On the back of an upright robot axis sits a small circuit board that needs protection, and a moving cable chain needs a foothold at the same place. Measure down from the axis's top end and back from its rear face, which is 60 mm wide. The board, 52 mm across and 24 mm high, is centred 31 mm down; with its plugs and bent cable it needs 34 mm of depth. Three lamps on it, 30 mm down, must be seen from behind and slightly below; seen from there, they lie 16.4 and 5.4 mm right of the middle and 5.6 mm left of it. Three thin leads reach the board from inside the axis, through a bush in the rear face with a 13.6 mm rim, 46.5 mm down and 20.4 mm to the right, which must stay clear. One cable leaves sideways, to the right, through a 12 mm bush. The axis has M4 threads 12.5 and 58.5 mm down, 12 mm each side of the middle. The chain's plate lies on top, 7 mm down, with holes for M4 at ±20 mm, 12 and 28 mm back, and brings 20 N. The chain itself starts 42 mm back. A clip for a cable socket goes on the same side, with one M4 screw. Make 50 a year.

Being both a lid and a bracket, the box needs thin walls round the board and solid metal where screws go. Folded sheet would need nuts and a separate bracket, so it is pocketed from a 6061-T6 block, 56 x 60 x 38 mm, which stays 4 mm short of the chain.

The pocket is 36 x 55 mm and 35 mm deep, leaving 2.5 mm at the sides and 3 mm at the back. The ends stay 11 and 9 mm thick. The upper one takes four M4 threads for the chain's plate; both take the long M4 screws that hold the box, their heads sunk 14 mm so that nothing stands out toward the chain. The lower end also has the clip's thread. Three 7.5 mm sight holes lie 3.5 mm lower than the lamps, to suit a view from below. A 12 mm side hole takes the bush.

The part in build123d (millimetres):

```python
"""Cable box. Covers the board on the back of the Z module, the upright axis, and carries the chain plate.

x runs down from the axis's top end, y from its middle to the left as seen from behind, and z forward from its rear face: the box lies at minus z.
"""

import math
from itertools import product as combinations
from types import SimpleNamespace
from build123d import *

UP, DOWN, RIGHT, LEFT, BACK, FRONT = (0, 0, 1), (0, 0, -1), (1, 0, 0), (-1, 0, 0), (0, 1, 0), (0, -1, 0)
HANGING = (Align.CENTER, Align.CENTER, Align.MAX)
PITCH = {2.5: 0.45, 3: 0.5, 4: 0.7, 5: 0.8, 6: 1, 8: 1.25, 12: 1.75}
TAP_DRILL = {3: 2.5, 4: 3.3, 5: 4.2, 6: 5, 8: 6.8, 12: 10.2}
CLEARANCE = {3: 3.4, 4: 4.5, 5: 5.5, 6: 6.6, 8: 9}
COUNTERBORE = {3: 6, 4: 7.5, 5: 9.5, 6: 11, 8: 14}
GRIP = SimpleNamespace(foot_plate=6.5, arm_foot=6, bracket=6.5, tool_plate=2.8, cable_box=24, arm_cap=5.5, brace_down=8, brace_across=10, motor_plug=4.5, tie=1.9, tag=0.8, washer=1.2, clip=3)
SHEET = 2
FRAME_H = 1450
BASE_T = 15
AXIS_H = 35
LONG_BUMPER = SimpleNamespace(name="Long bumper", d=12, long=20, peg=6, sunk=0, room=10, grams=3)
SHORT_BUMPER = SimpleNamespace(name="Short bumper", d=8, long=10, peg=4, sunk=5, pocket=10.5, room=5, grams=0.7)
HOME_OFFSET = 50
SWITCH_REACH, LIMIT_MARGIN = 4, 2  # a switch answers this far from its middle; the limits trip this far beyond the stroke
LARGE = SimpleNamespace(
    name="Large", width=126, height=68, side=55, wall=3.5, floor=4, seat=7, channel=61, cover=96, cover_lip=10, cover_edge=61, groove=26,
    ports=((58.5, 4.5), (60, 51)), mount_y=25, cover_screw_y=16, tail=14, tail_dowels=(50.5, 4), grease_z=31,
    overtravel=10, bumper=LONG_BUMPER, drive_bumpers=(12.5, 51.5), tail_bumpers=(30, 51.5),
    # size 15 profile rail and its guide block
    rails=(-38, 38), seat_play=0.5, rail_h=15, rail_waist=11, rail_pitch=60, rail_m=4, rail_sink=5.3, rail_screw=16,
    guide=(61.4, 34, 28), guide_steel=39.4, guide_gap=4.3, guide_holes=26, guide_thread=5, guide_screw=16, guide_grip=11.5,
    # carriage, and its pads that rise beside the cover
    nut_face=39, nose=55, belly=11, deck=60, pad_l=110, pad_y=56.5, pad_w=13, pad_top=78, pad_pitch=62, pad_m=6, dowel=5, magnets=(10, 18),
    # ball screw; nut to DIN 69051-5, with six M5; bearings (bore, outside, width)
    screw=15, collar=(17, 8), drive_end=10, nut=(28, 57), nut_flange=(48, 40, 10), nut_circle=38, nut_turn=90,
    nut_angles=(0, 45, 135, 180, 225, 315), nut_m=5, nut_screw=20, nut_grip=10, nipple_angle=247.5,
    bearing=(12, 28, 8), tail_bearing=(10, 26, 8), circlip=(9.6, 1), lock_nut=17, ring=(32, 22, 26.4),
    # servo flange 60: pilot 50, four M5 on a 70 circle, shaft 14 x 30
    motor=60, motor_flange=6.5, pilot=50, motor_circle=70, motor_m=5, motor_screw=16, motor_angles=(45, 135, 225, 315), shaft=(14, 30),
    block=76, block_wall=4, block_bore=34, block_screws=(24, 60), block_cover_x=7.5, window=28, coupling=(30, 30), clamp_m=3, clamp_y=10.5)
SMALL = SimpleNamespace(
    name="Small", width=60, height=58, side=44, wall=3.5, floor=6, seat=5, channel=36, cover=45, cover_lip=2, cover_edge=50, groove=38,
    ports=((25.5, 4.5), (25.5, 39.5)), mount_y=22, cover_screw_y=7, tail=9, tail_dowels=(22, 10), grease_z=17,
    overtravel=5, bumper=SHORT_BUMPER, drive_bumpers=(13.5, 49.5), tail_bumpers=(15, AXIS_H),
    # miniature size 15 rail and its long guide block
    rails=(0,), seat_play=0.1, rail_h=10, rail_waist=12.6, rail_pitch=40, rail_m=3, rail_sink=4.5, rail_screw=10,
    guide=(58.8, 32, 16), guide_steel=43.4, guide_gap=4, guide_holes=25, guide_thread=4, guide_screw=6, guide_grip=2.5,
    nut_face=24, nose=32, belly=21, deck=55, pad_l=60, pad_y=28.5, pad_w=10, pad_top=63, pad_pitch=40, pad_m=5, dowel=4, magnets=(0,),
    screw=12, collar=(12, 3), drive_end=6, nut=(24, 40), nut_flange=(40, 26, 8), nut_circle=32, nut_turn=0,
    nut_angles=(30, 150, 210, 330), nut_m=4, nut_screw=10, nut_grip=3.8, nipple_angle=180,
    bearing=(8, 22, 7), tail_bearing=(8, 16, 5), circlip=(7.6, 0.8), lock_nut=13, ring=(28, 16.5, 21.6),
    # servo flange 40: pilot 30, two M4 on a 46 circle, shaft 8 x 25
    motor=40, motor_flange=5, pilot=30, motor_circle=46, motor_m=4, motor_screw=12, motor_angles=(45, 225), shaft=(8, 25),
    block=62, block_wall=3, block_bore=30, block_screws=(20, 42), block_cover_x=53.5, window=22, coupling=(20, 20), clamp_m=2.5, clamp_y=6.7)
STATOR_L = 50
BRAKE_L = 27
ENCODER_L = 18


def axis_sizes(name, size, stroke, drawn, flange, brake, guides, back, **more):
    """One axis: its lengths follow from the stroke, from the carriage and from where the motor's flange lies."""
    end_room = size.overtravel + size.bumper.long - size.bumper.sunk
    home = flange + size.block + end_room + back
    end = home + stroke + size.nose + end_room
    rail_l = 5 * math.ceil((stroke + 2 * (size.overtravel + size.bumper.room) + guides[-1] - guides[0] + size.guide[0]) / 5)
    count = int((rail_l - 12) // size.rail_pitch) + 1
    shoulder = flange + size.block - size.block_wall
    return SimpleNamespace(
        name=name, size=size, stroke=stroke, drawn=drawn, flange=flange, brake=brake, guides=guides, back=back, **more, motor_l=STATOR_L + BRAKE_L * brake + ENCODER_L,
        joint=name.lower(), moves=f"{name} slide", rotor=f"{name} rotor", home=home, at=home + drawn, end=end, shoulder=shoulder, thread=end + 0.5 - shoulder,
        rail_l=rail_l, rail_x=home + (stroke + guides[0] + guides[-1]) / 2, rail_holes=[(k - (count - 1) / 2) * size.rail_pitch for k in range(count)],
        switches=[home + size.magnets[0] - LIMIT_MARGIN - SWITCH_REACH, *(home + size.magnets[-1] + x for x in (HOME_OFFSET, stroke + LIMIT_MARGIN + SWITCH_REACH))])


X = axis_sizes("X", LARGE, stroke=410, lead=20, drawn=243, flange=76, brake=False, carriage="Large carriage", guides=(-31, 31), back=8, grease_x=590,
               mounts=(240, 340, 540), dowels=((300, -12), (555, -12)), watts=200, torque=0.64, peak=1.9, grams=1000, on="frame")
Y = axis_sizes("Y", SMALL, stroke=310, lead=10, drawn=232, flange=73, brake=False, carriage="Long carriage", guides=(-60, 0), back=77, grease_x=487,
               mounts=(55, 190, 360, 530), dowels=((150, 13), (500, 13)), watts=100, torque=0.32, peak=0.95, grams=500, on=X.moves)
Z = axis_sizes("Z", SMALL, stroke=210, lead=10, drawn=108, flange=100, brake=True, carriage="Small carriage", guides=(0,), back=17, grease_x=350,
               mounts=(158, 248), dowels=((156, 13), (250, 13)), watts=100, torque=0.32, peak=0.95, grams=500, on=Y.moves)
X_ORIGIN, ARM_FOOT_T, ARM_START = (-350, -250, FRAME_H + BASE_T), 15, -459
ARM_Y, ARM_Z = X_ORIGIN[1] + X.at, X_ORIGIN[2] + LARGE.pad_top + ARM_FOOT_T + SMALL.width / 2
BRACKET_T = 20
X.plane = Plane(X_ORIGIN, BACK, UP)
Y.plane = Plane((ARM_START, ARM_Y, ARM_Z), RIGHT, FRONT)
Z.plane = Plane((ARM_START + Y.at, ARM_Y - SMALL.pad_top - BRACKET_T, ARM_Z + sum(Z.mounts) / 2), DOWN, FRONT)
BOX_X = (7, 63)
BOX_DEPTH = 38
BOX_POCKET = (18, 54, 55, 35)
BOX_SCREWS = ((12.5, 58.5), 12)
BOX_TOP_SCREWS = (20, (-12, -28))
BUSH_D = 12
BUSH_L = 6
BOX_BUSH = (25, -SMALL.width / 2, -28.7)
SWITCH_SOCKETS = ((11, -7), (0, -7), (-11, -7))
LAMPS, SIGHT_D, SIGHT_DROP = [(x + 5.4, 1) for x, _ in SWITCH_SOCKETS], 7.5, 3.5
X.board, Y.board, Z.board = Plane((36, 42.5, LARGE.seat), RIGHT, UP), Plane((50, SMALL.width / 2 + SHEET, 7), RIGHT, BACK), Plane((31, 0, 0), FRONT, DOWN)
TOOL_CLIP = (58.5, -SMALL.width / 2, -22)


def both(half):
    return (-half, half)


def spots(*coordinates):
    """Every point that the given x, y and z values make."""
    return list(combinations(*(c if isinstance(c, (tuple, list)) else (c,) for c in coordinates)))


def block(x, y, z, mode=Mode.ADD):
    """A box between two values on each axis."""
    with Locations(tuple(sum(span) / 2 for span in (x, y, z))):
        Box(*(abs(b - a) for a, b in (x, y, z)), mode=mode)


def hole(points, way, d, depth, end="through", tap=None, fit=None, deep=None, mouth=None):
    """Holes in a face that looks toward way. They end "through", in the drill's "point" or "flat", and are tapped or sized H7 as far as deep."""
    with Locations(*(Plane(point, z_dir=way) for point in points)):
        Cylinder(d / 2, depth, align=HANGING, mode=Mode.SUBTRACT)
        if tap or fit:
            Cylinder((tap or fit) / 2, deep or depth, align=HANGING, mode=Mode.SUBTRACT)
        if mouth:
            Cone(d / 2, mouth / 2, (mouth - d) / 2, align=HANGING, mode=Mode.SUBTRACT)
        if end == "point":
            with Locations((0, 0, -depth)):
                Cone(0, d / 2, 0.3 * d, align=HANGING, mode=Mode.SUBTRACT)


def tapped(points, way, m, deep, through=False):
    hole(points, way, TAP_DRILL[m], deep if through else deep + 3 * PITCH[m], "through" if through else "point", tap=m, deep=deep)


def counterbored(points, way, m, thick, under_head):
    hole(points, way, COUNTERBORE[m], thick - under_head, "flat")
    hole([tuple(Vector(point) - Vector(way) * (thick - under_head)) for point in points], way, CLEARANCE[m], under_head)


start, end, wide, deep = BOX_POCKET
with BuildPart() as box:
    block(BOX_X, both(SMALL.width / 2), (-BOX_DEPTH, 0))
    fillet(box.edges().filter_by(Axis.Z), 2)
    with BuildSketch():
        with Locations(((start + end) / 2, 0)):
            RectangleRounded(end - start, wide, 5.5)
    extrude(amount=-deep, mode=Mode.SUBTRACT)
    counterbored(spots(BOX_SCREWS[0], both(BOX_SCREWS[1]), -BOX_DEPTH), DOWN, 4, BOX_DEPTH, GRIP.cable_box)
    tapped(spots(BOX_X[0], both(BOX_TOP_SCREWS[0]), BOX_TOP_SCREWS[1]), LEFT, 4, start - BOX_X[0], through=True)
    hole([BOX_BUSH], FRONT, BUSH_D, BUSH_L)
    tapped([TOOL_CLIP], FRONT, 4, 8.5)
    hole([tuple(Z.board.from_local_coords((x, y - SIGHT_DROP, BOX_DEPTH))) for x, y in LAMPS], DOWN, SIGHT_D, BOX_DEPTH - deep)  # the lamps are seen from under the chain

result = box.part
```
